- Inside a robot's forearm, the wrist's cable harness plugs in here and is gripped here, so that its twist never reaches the plugs.
- Positions are (distance ahead of the elbow axis, height over the forearm axis), in mm.
- Fixed lugs with M4 threads at (222, 37.5) and (116, 32), their faces in one upright plane.
- Four sockets, which snap into a 2 mm panel: two of 14 × 10 mm and two of 12 × 8 mm, with flanges 4 mm wider.
- A rubber bush for a 22 mm hole, at (117, 0), grips eight 3 mm leads that twist 170° either way.
- A motor crosses this plane, ahead of 132.5 and up to a height of 30. It is fitted afterwards.
- The part comes in through a side opening: 102 to 284 ahead, 45 above and below the axis, corners of 26 mm radius. Inside there is room up to 52.
- Light plugging forces, dry; 300 a year.

The sockets want a 2 mm panel and the lugs lie in one plane, so this is a flat laser-cut plate, in aluminium 5052-H32.

The motor takes the middle of the room, and the plate goes round it in an L. A strip 19.5 mm high runs 0.5 mm above the motor and holds the four sockets in a row at height 38. They stand 23 mm apart, so even the 18 mm flanges leave 5 mm for fingers. Behind the motor's end, a tab 28 mm wide hangs down to 15 mm below the forearm's axis and holds the bush, with 3 mm of metal on each side of its hole.

The strip's top lies at 50, higher than the opening's edge at 45. So the plate goes in 6 mm low and is then lifted onto its lugs. Its rear end passes 1 mm from the end of the opening, where a square corner would strike the 26 mm radius. The plate's upper rear corner therefore has the same radius.

CAD program (build123d, mm):

```python
"""Coupling plate. x = 0 is the elbow's axis and y = 0 the forearm's; ahead is -x, up is +y, and z = 0 lies on the lugs."""

import math
from collections import namedtuple
from build123d import *

ELBOW_OFFSET = 20
X, Y, Z = Vector(1, 0, 0), Vector(0, 1, 0), Vector(0, 0, 1)
PITCH = {3: 0.5, 4: 0.7, 5: 0.8, 6: 1.0, 8: 1.25, 10: 1.5, 14: 2.0}
TAP_DRILL = {3: 2.5, 4: 3.3, 5: 4.2, 6: 5.0, 8: 6.8, 10: 8.5}
CLEARANCE = {3: 3.4, 4: 4.5, 5: 5.5, 6: 6.6, 8: 9, 10: 11, 14: 15.5}
SUNK_HEAD = {4: (9, 2.5)}  # ISO 10642: head, key


def ring(circle, count, start=0.0):
    """Evenly spaced points on a bolt circle."""
    return [(circle / 2 * math.cos(a), circle / 2 * math.sin(a)) for a in (math.radians(start + 360 * k / count) for k in range(count))]


def facing(origin, normal, right=None):
    return Plane(origin, x_dir=right or (Y if abs(normal.X) > 0.9 else X), z_dir=normal)


Servo = namedtuple("Servo", "frame corner flange pilot circle screw shaft reach key tip_screw stator brake length seal")
SERVO_60 = Servo(60, 80, 6, 50, 70, 4, 14, 30, 5, 0, 68, 97, 114, None)  # J4, J5: 400 W, short type
Wave = namedtuple("Wave", "flange f0 f1 body b0 b1 circle screws start output face out_circle out_screw out_deep neck cup web collar hub bore dowel")
WAVE_25 = Wave(110, 0, 12, 90, -38, 0, 101, 12, 15, 85, 36, 64, 5, 12, 76, -30, 14, (2, 8), -52, 29, (32, 0))  # J4, ratio 80, hollow
BELT_PITCH = 3
PULLEY_TEETH = 48
J4_BELT_TEETH = 84
J5_BELT_TEETH = 145
PULLEY_FACE = 10
J4_CENTRES, J5_CENTRES = ((teeth - PULLEY_TEETH) * BELT_PITCH / 2 for teeth in (J4_BELT_TEETH, J5_BELT_TEETH))
INPUT_SEAT = 4.5
PULLEY_STAND_OFF = 20
PLATE_SIZE = (31, 42)
WRIST_LEAD, WRIST_RING = 3, ring(12, 8, 22.5)  # the thin leads from the elbow to J5 and J6, and how they lie in their bushes
Bush = namedtuple("Bush", "d holes")  # the hole that it is pressed into; its own holes: x, y, diameter
WRIST_BUSH = Bush(22, [(*spot, WRIST_LEAD) for spot in WRIST_RING])
ROLL_SEAM = -324
ELBOW_OPENING = (-284, -102, 45, 26)
COUPLING_PLATE = 2
COUPLING_SCREWS = [(-222, 37.5), (-116, 32)]
COUPLING_OUTLINE, COUPLING_ROW, SERVICE_BUSH = (-228, -103, -15, 50), 38, (-117, 0)  # from x, to x, from and to height; the height of the plugs; where the wrist's leads are gripped
COUPLINGS = {"J5 motor": -204, "J6 motor": -181, "J5 encoder": -158, "J6 encoder": -135}  # x
COUPLING_SIZES = {"motor": (14, 10), "encoder": (12, 8)}


def rounds(d, z0, z1, spots=((0, 0),), at=Plane.XY, mode=Mode.ADD):
    with Locations(at.offset((z0 + z1) / 2)), Locations(*spots):
        Cylinder(d / 2, abs(z1 - z0), mode=mode)


def drill(*rows):
    """Cuts holes from their planes inward. Threads are plain, at the major diameter."""
    for h in rows:
        if h.kind == "sunk":
            with Locations(h.at), Locations(*h.spots):
                CounterSinkHole(CLEARANCE[h.d] / 2, SUNK_HEAD[h.d][0] / 2, h.deep, 90)
        else:
            rounds(h.d, h.over + 0.5, -h.deep, h.spots, h.at, Mode.SUBTRACT)
        if h.kind == "tap":
            rounds(TAP_DRILL[h.d], 0, -h.deep - 2 * PITCH[h.d], h.spots, h.at, Mode.SUBTRACT)


J4_MOTOR = facing((ROLL_SEAM - WAVE_25.hub - INPUT_SEAT + PULLEY_FACE + PULLEY_STAND_OFF, -J4_CENTRES, ELBOW_OFFSET), -X)


def coupling_plate_outline():
    """A strip over the J4 motor for the four plugs, and a tab behind it for the bush."""
    x0, x1, low, high = COUPLING_OUTLINE
    with BuildSketch() as outline:
        with Locations((x0, low)):
            Rectangle(x1 - x0, high - low, align=(Align.MIN, Align.MIN))
        with Locations((J4_MOTOR.origin.X + SERVO_60.length + 1.5, PLATE_SIZE[0] - 0.5)):
            Rectangle(x1 - x0, high - low, align=(Align.MAX, Align.MAX), mode=Mode.SUBTRACT)
        corner = outline.vertices().sort_by_distance((x1, high))
        fillet(corner[0], ELBOW_OPENING[3])
        fillet(outline.vertices().group_by(Axis.Y)[0] + outline.vertices().group_by(Axis.X)[0], 3)
        for name, x in COUPLINGS.items():
            with Locations((x, COUPLING_ROW)):
                Rectangle(*(side + 0.3 for side in COUPLING_SIZES[name.split()[1]]), mode=Mode.SUBTRACT)
        with Locations(SERVICE_BUSH):
            Circle(WRIST_BUSH.d / 2, mode=Mode.SUBTRACT)
        with Locations(*COUPLING_SCREWS):
            Circle(CLEARANCE[4] / 2, mode=Mode.SUBTRACT)
    return outline.sketch


outline = coupling_plate_outline()
thick = COUPLING_PLATE
holes = ()

with BuildPart() as plate:
    extrude(outline, thick, dir=Z)
    drill(*holes)

result = plate.part
```
